A rod seal in a small air cylinder sits in an open pocket, and something has to close that pocket and keep the seal in. Please design it.

Measure from the cover's outer face, going outward. The cover is 8.9 mm across, and its pocket 7 mm. The seal's flat heel fills the pocket from 4 to 7 mm diameter. At 2.0 mm out sits a flat snap ring, which touches only outside 7.1 mm diameter. The housing bore is 9.0 mm. A polished 3.98 mm rod runs through at up to 500 mm/s and must not be scored.

The piece passes the cover's whole outward load to the snap ring: 31 N from air at 0.7 MPa, and up to 200 N when the piston stops. Indoor air, 0 to 60 °C. Quantity: 3,000 a year.

The pocket needs a stiff washer that is harmless to the rod. I turn it from C360 brass bar, which is softer than a steel rod if the two ever touch. The brass stays unplated, although its outer face is open to the room: nickel plate would also cover the hole, and nickel can be harder than the rod and score it. Indoor air only tarnishes bare brass.

It is 8.9 mm across, so it drops into the 9.0 mm bore and is centred within 0.05 mm. The hole is 4.2 mm, which leaves 0.11 mm around the rod. The cover guides the rod, and this piece stays out of that job. The face still backs most of the seal's heel.

The 2 mm thickness fills the space up to the snap ring. The cover presses on the rim, right opposite the ring, so its load goes straight through. Only the air's push on the seal, 0.7 x 25.9 = 18 N, enters nearer the middle. At the ring's inner edge that is a shear of 18/(π x 7.1 x 2) = 0.4 MPa, which is small for brass. Both ends have the same 0.3 mm chamfers, so it can go in either way round.

The model, in OpenSCAD:

```openscad
// Seal support.

$fn = 96;

LEAD_IN = 0.3;          // chamfer where pieces go into one another
FLANGE_D = 8.9;
SUPPORT_T = 2;
SUPPORT_HOLE = 4.2;     // the brass stays unplated: nickel in the hole could score the rod

// A round piece with a hole through it, chamfered at both ends inside and out.
module bored_disc(d, hole, length, chamfer = LEAD_IN) {
    r = d / 2;
    bore = hole / 2;

    rotate_extrude()
        polygon([
            [r - chamfer, 0],
            [r, chamfer],
            [r, length - chamfer],
            [r - chamfer, length],
            [bore + chamfer, length],
            [bore, length - chamfer],
            [bore, chamfer],
            [bore + chamfer, 0]
        ]);
}

bored_disc(FLANGE_D, SUPPORT_HOLE, SUPPORT_T);
```
